- Stiffens the inner corner of a bent steel motor bracket; 60 a year.
- The bracket is 8 mm plate, 200 mm wide. Measured from the inner corner, its level leg is 152 mm long and its upright leg 192 mm.
- The corner itself has a 12 mm inside radius.
- Nuts under the level leg and screw heads on the upright leg begin 49 mm to each side of the middle and need room for a spanner.
- A belt pulls up to 550 N vertically, 172 mm out from the inner corner, starting and stopping all day.
- The bracket is painted after welding, and fitters reach under it.

Alone, the level leg would bend like a diving board: 550 × 172³ / (3 × 210,000 × 8,533) = 0.5 mm at the belt, on every start. A rib in the middle of the width stops that and stays clear of both rows of fasteners.

I cut it as a triangle from the same 8 mm S235 as the bracket, so the welds join equal thicknesses. Its edges run 142 mm along the level leg and 172 mm down the upright one. They stop 10 and 20 mm short of the bracket's edges, which leaves room to carry the weld round the ends.

The inner corner is cut off at 16 × 16 mm so that the rib does not ride on the bend's 12 mm radius; it then seats flat on both legs. The two tips are blunted to 10 mm, because a sharp point would burn away in the weld and catch a fitter's hand. Laser cutting is the only forming step.

The part in CadQuery (millimetres):

```python
"""Shelf gusset."""

import cadquery as cq

SHELF_T = 8
SHELF_REACH = 160
SHELF_DROP = 200

a, b = SHELF_REACH - SHELF_T - 10, SHELF_DROP - SHELF_T - 20

result = (
    cq.Workplane("XY")
    .polyline([(0, -16), (-16, 0), (-a, 0), (-a, -10), (-10, -b), (0, -b)])
    .close()
    .extrude(SHELF_T)
)
```
